Body of a robot's base joint; carries the shoulder joint on a side neck. Heights z count from the top of the fixed base, in mm; the housing starts at z 3, above the turning seam.
- Gear unit: 142 diameter, z 3 to 53; twelve M5 screws on a 132 circle reach 10 past z 53.
- Stator: 110 diameter, z 61 to 93, windings to z 100.
- Brake clutch: 59.7 diameter, sunk 5 into a floor at z 108. Circuit boards 104 across stand above it on M3 spacers. M3 threads in the floor also hold the clutch's plate, a heat block and the cap's posts, and the motor's leads come up through it.
- Cap: on a slanted rim, z 166 at the neck and 120 opposite.
- Neck: axis at z 88, mouth 92 from the joint's axis. Takes a spigot 138 across and 10 long, with sixteen radial M4 countersunk screws. A 4 mm key pin in the spigot clocks it, and a band held by an M3 screw covers the screws.
- Wires pass from neck to boards.
- Load: 460 N·m about the neck's axis from the shoulder's drive, and up to 710 while its brake slips. The base's drive and brake bend the neck by as much.
- Dust and splashes; 1,000 a year; low mass.

A drum with a smoothly blended side neck would waste most of a billet, and 1,000 a year does not ask for a die. It is sand cast in A356, then bored from both ends.

The bores step down from the seam: 142 mm for the gear, 110 mm for the stator, then a 2 mm web behind the windings. Above the web lie the 60 mm clutch recess and a 145 mm room for the boards. The drum grows from 150 to 154.5 mm, which leaves about 4 mm of wall round gear and boards. Round the stator the metal stays thick, and there the M5 threads go 11.5 mm deep.

A window 60 mm wide, from z 72 to 136, lets the wires past the stator and keeps 3.5 mm of wall round it.

The neck is 4.9 mm thick at its mouth. Torque of 460 N·m puts 3 MPa on it, and about 420 N on each of the sixteen screws. While the brakes slip, 710 N·m of torque puts 4.5 MPa on it and about 640 N on each screw, and 710 N·m of bending puts 9 MPa on it and up to 1,290 N on a screw. A356-T6 yields at about 165 MPa. The worst screw takes 1,440 N in all, and an M4 of class 8.8 yields in shear at about 3,200 N.

The part in FreeCAD (millimetres):

```python
"""Base joint housing."""

import math
import FreeCAD as App
import Part
from FreeCAD import Vector

LEAD_IN = 0.4
PILOT = 0.02  # play of the key pin in its slot
CLEARANCE_HOLE = {2: 2.4, 3: 3.4, 4: 4.5, 5: 5.5, 6: 6.6, 10: 11}
PITCH = {2: 0.4, 3: 0.5, 4: 0.7, 5: 0.8, 6: 1, 10: 1.5}
SUNK_HEAD = 2.24  # ISO 10642: head across, in thread diameters

# The mouth of a link: a spigot enters its bore with its key pin in a slot, and a band covers the radial screws
PORT_D = 149
PORT_BORE = 138
PORT_DEPTH = 10
PORT_SCREW = 4
PORT_COUNT = 16
BAND_SEAT = 0.6
BAND_SCREW_ANGLE = 90
HEAD_SINK = 0.3
KEY_D = 4
SEAT_R = PORT_D / 2 - BAND_SEAT

# Brake and board sizes
PIN_R = 23
COLUMN_R = 47
CLAMP_ANGLES = (27, 90, 153)  # pairs of screws that hold the preload plate down close to the clutch spring
DISC_R = PIN_R + 7
CLAMP_R = DISC_R + 5.5

# z runs from the output seam to the cap, and the neck points along x
DRUM = (150, 155)  # across, at the seam and at the cap's top
AXIS_Z = 88  # seam to the neck's axis
NECK_L = 92  # axis to the neck's mouth
EDGE = (120, 166)  # the slanted rim, away from the neck and at the neck
TOP = 185
COLUMN_ANGLE = 54
CAP_SCREWS = (63, 34)  # radius, angle from the neck
CAVITY_D = 145
GEAR_D = 142  # catalogue sizes of the hat-type strain wave gear, from here to HAT_W
GEAR_CIRCLE = 132
SPLINE_W = 14
ROLLER_W = 26
HAT_W = 3.5
PLATE_W = 6.5
SCREW = 5
SCREWS = 12
GEAR_SCREW_L = 45
STATOR_D = 110  # frameless motor, from here to TURNS_W
STACK_W = 32
TURNS_W = 7
LEAD_HOLE = 8
WINDOW = (60, 72, 136)  # cable way from the neck to the boards: width, from z, to z
SEAM, WEB, STATOR_WALL = 3, 2, 3.5
BRAKE_RECESS = 5
NOTCH_D = 4
FLOOR_THREAD = 6.5
HEAT_Y = 45
HEAT_SCREWS = (-12, 12)

ROLLER_Z = SEAM + SPLINE_W
SEAT_Z = ROLLER_Z + ROLLER_W + HAT_W + PLATE_W
STACK_Z = SEAT_Z + 1 + TURNS_W
WEB_Z = STACK_Z + STACK_W + TURNS_W + 1
FLOOR_Z = WEB_Z + WEB + BRAKE_RECESS
LEAD_X = STATOR_D / 2 - 1.2 - LEAD_HOLE / 2
GEAR_THREAD_L = ROLLER_Z + 1 + GEAR_SCREW_L - SEAT_Z + 1.5

X, Z = Vector(1, 0, 0), Vector(0, 0, 1)


def drum_r(z):
    return (DRUM[0] + (DRUM[1] - DRUM[0]) * z / TOP) / 2


def rim_z(x):
    """Height of the slanted plane of the housing's rim."""
    return (EDGE[0] + EDGE[1]) / 2 + x * (EDGE[1] - EDGE[0]) / DRUM[1]


def polar(r, angle):
    return r * math.cos(math.radians(angle)), r * math.sin(math.radians(angle))


def circle_of(d, count, start=0):
    return [polar(d / 2, start + k * 360 / count) for k in range(count)]


def four(r, angle):
    return [polar(r, a) for a in (angle, 180 - angle, 180 + angle, -angle)]


def radial(r, angle):
    """A place on the round wall of the neck's mouth, looking outward."""
    up, side = polar(1, angle)
    out = Vector(0, -side, up)
    return Vector(NECK_L - PORT_DEPTH / 2, 0, AXIS_Z) + out * r, out


def turned(*points):
    """Revolves a half section (r, z) about z."""
    corners = [Vector(-r, 0, z) for r, z in points]
    return Part.Face(Part.makePolygon(corners + corners[:1])).revolve(Vector(), Z, 360)


def upright(r):
    """A cylinder as high as the drum, with its seam away from the neck."""
    return Part.makeCylinder(r, TOP, Vector(0, 0, TOP), -Z)


def holes(places, d, depth):
    """Holes that go in at places which look out of the metal."""
    return [Part.makeCylinder(d / 2, depth, point, -out) for point, out in places]


def countersunk(places, d, depth, sink=HEAD_SINK):
    sink_r = d * SUNK_HEAD / 2 + sink
    heads = [Part.makeCone(sink_r, 1, sink_r - 1, point, -out) for point, out in places]
    return holes(places, CLEARANCE_HOLE[d], depth) + heads


def tap_drill_depth(d, depth):
    return depth + 2 * PITCH[d]


def tapped(places, d, depth):
    """Threads, with the tap drill going on past them; over the windings it comes out through the floor."""
    return holes(places, d, depth) + holes(places, d - PITCH[d], tap_drill_depth(d, depth))


def on_top(points, z):
    return [(Vector(x, y, z), Z) for x, y in points]


def underneath(points, z):
    return [(Vector(x, y, z), -Z) for x, y in points]


def cut_port(housing, lift=0.1):
    """Bore with lead-in, slot for the key pin, countersunk radial holes, and the thread for the band's screw."""
    mouth = Vector(NECK_L, 0, AXIS_Z)
    bore = Part.makeCylinder(PORT_BORE / 2, PORT_DEPTH + 0.5, mouth, -X)
    lead_in = Part.makeCone(PORT_BORE / 2 + LEAD_IN, PORT_BORE / 2, LEAD_IN, mouth, -X)
    slot_l, slot_w, slot_depth = PORT_D - PORT_BORE, KEY_D + PILOT, (PORT_DEPTH + KEY_D) / 2 + 0.5
    slot = Part.makeBox(slot_depth, slot_l, slot_w,
                        Vector(NECK_L - slot_depth, (PORT_BORE - slot_l) / 2, AXIS_Z - slot_w / 2))
    for tool in (bore, lead_in, slot):
        housing = housing.cut(tool)
    angles = [BAND_SCREW_ANGLE + (k + 0.5) * 360 / PORT_COUNT for k in range(PORT_COUNT)]
    port_screws = [radial(SEAT_R + lift, a) for a in angles]
    housing = housing.cut(countersunk(port_screws, PORT_SCREW, 5.9 + lift, HEAD_SINK + lift))
    return housing.cut(holes([radial(SEAT_R + 0.5, BAND_SCREW_ANGLE)], 3, 6.5))


def neck_blend():
    """Closed curves that lead from the round neck to a saddle on the drum, tangent to both."""
    r = PORT_D / 2
    reach, wrap = PORT_D / 2 + 2.5, math.radians(88)
    ribs = []
    for k in range(48):
        up, side = polar(1, k * 7.5)
        z, turn = AXIS_Z + reach * up, wrap * side
        mouth = Vector(NECK_L - PORT_DEPTH, r * side, AXIS_Z + r * up)
        crease = Vector(math.sqrt(drum_r(mouth.z) ** 2 - mouth.y ** 2), mouth.y, mouth.z)
        foot = Vector(drum_r(z) * math.cos(turn), drum_r(z) * math.sin(turn), z)
        onward = Vector(-math.sin(turn) * side, math.cos(turn) * side, up)
        ribs.append((mouth, mouth + (crease - mouth) * 0.6, foot - onward * ((foot - crease).Length * 0.6), foot))
    wires = []
    for t in (k / 6 for k in range(7)):
        points = [a * (1 - t) ** 3 + b * (3 * t * (1 - t) ** 2) + c * (3 * t * t * (1 - t)) + d * t ** 3
                  for a, b, c, d in ribs]
        curve = Part.BSplineCurve()
        curve.interpolate(Points=points, PeriodicFlag=True, Parameters=[float(k) for k in range(49)])
        wires.append(Part.Wire([curve.toShape()]))
    return wires


def housing_skin():
    """Drum and neck as one solid, before the rim is cut."""
    blend = Part.makeLoft(neck_blend(), False, False, False, 8).Faces[0]
    mouth, saddle = sorted((e for e in blend.Edges if len(e.Vertexes) == 1), key=lambda e: e.Length)
    # Drawn from the top down, the cone has its seam away from the neck
    drum = Part.makeCone(drum_r(TOP), drum_r(SEAM), TOP - SEAM, Vector(0, 0, TOP), -Z)
    wall = [f for f in drum.Faces if isinstance(f.Surface, Part.Cone)][0]
    ends = [f for f in drum.Faces if isinstance(f.Surface, Part.Plane)]
    wall.cutHoles([Part.Wire([saddle])])
    wall.fix(1e-7, 1e-7, 1e-7)
    skin = Part.makeCompound([wall, blend, Part.Face(Part.Wire([mouth]))] + ends)
    skin.sewShape()
    solid = Part.makeSolid(skin.Shells[0])
    if not solid.isValid():
        solid.fix(1e-7, 1e-7, 1e-7)
    return solid


def neck_room():
    """The cored room in the neck, and its window past the stator to the boards"""
    width, low, high = WINDOW
    chamber = Part.makeCylinder(PORT_BORE / 2 - 2, NECK_L, Vector(0, 0, AXIS_Z), X)
    chamber = chamber.cut(upright(DRUM[1] / 2 - 0.5))
    window = Part.makeBox(NECK_L, width, high - low, Vector(0, -width / 2, low))
    window = window.makeFillet(8, [e for e in window.Edges if e.BoundBox.XLength > NECK_L / 2])
    chamber = chamber.fuse(window).removeSplitter()
    return chamber.cut(upright(STATOR_D / 2 + STATOR_WALL))


def floor_threads():
    clamps = [polar(side * CLAMP_R, a) for a in CLAMP_ANGLES for side in (1, -1)]
    heat_screws = [(x, HEAT_Y) for x in HEAT_SCREWS]
    return four(COLUMN_R, COLUMN_ANGLE) + clamps + four(*CAP_SCREWS) + heat_screws


def lining_tabs():
    return circle_of(2 * DISC_R, 2, 90)


def gear_screws():
    return circle_of(GEAR_CIRCLE, SCREWS, 180 / SCREWS)


def make_housing():
    gear_r, stator_r, stack_end = GEAR_D / 2, STATOR_D / 2, STACK_Z + STACK_W
    above_rim = Part.Face(Part.makePolygon([
        Vector(-100, -100, rim_z(-100)), Vector(100, -100, rim_z(100)),
        Vector(100, -100, TOP + 15), Vector(-100, -100, TOP + 15),
        Vector(-100, -100, rim_z(-100))])).extrude(Vector(0, 200, 0))
    housing = housing_skin().cut(above_rim)
    band_seat = Part.makeCylinder(SEAT_R, PORT_DEPTH, Vector(NECK_L - PORT_DEPTH, 0, AXIS_Z), X)
    housing = housing.fuse(band_seat).removeSplitter()
    # Gear seat, stator seat, web, brake recess and board room
    housing = housing.cut(turned(
        (0, SEAM), (gear_r + LEAD_IN, SEAM), (gear_r, SEAM + LEAD_IN), (gear_r, SEAT_Z), (stator_r, SEAT_Z), (stator_r, stack_end),
        (stator_r - 1, stack_end), (stator_r - 1, WEB_Z), (DISC_R - 5, WEB_Z), (DISC_R - 5, WEB_Z + WEB), (DISC_R, WEB_Z + WEB),
        (DISC_R, FLOOR_Z), (CAVITY_D / 2, FLOOR_Z), (CAVITY_D / 2, TOP), (0, TOP)))
    housing = housing.cut(neck_room())
    housing = cut_port(housing)
    housing = housing.cut(tapped(underneath(gear_screws(), SEAT_Z), SCREW, GEAR_THREAD_L))
    housing = housing.cut(tapped(on_top(floor_threads(), FLOOR_Z), 3, FLOOR_THREAD))
    housing = housing.cut(holes(on_top([(LEAD_X, 0)], FLOOR_Z), LEAD_HOLE, FLOOR_Z - WEB_Z))
    housing = housing.cut(holes(on_top(lining_tabs(), FLOOR_Z), NOTCH_D, FLOOR_Z - WEB_Z))
    return housing.removeSplitter()


result = make_housing()
Part.show(result)
```
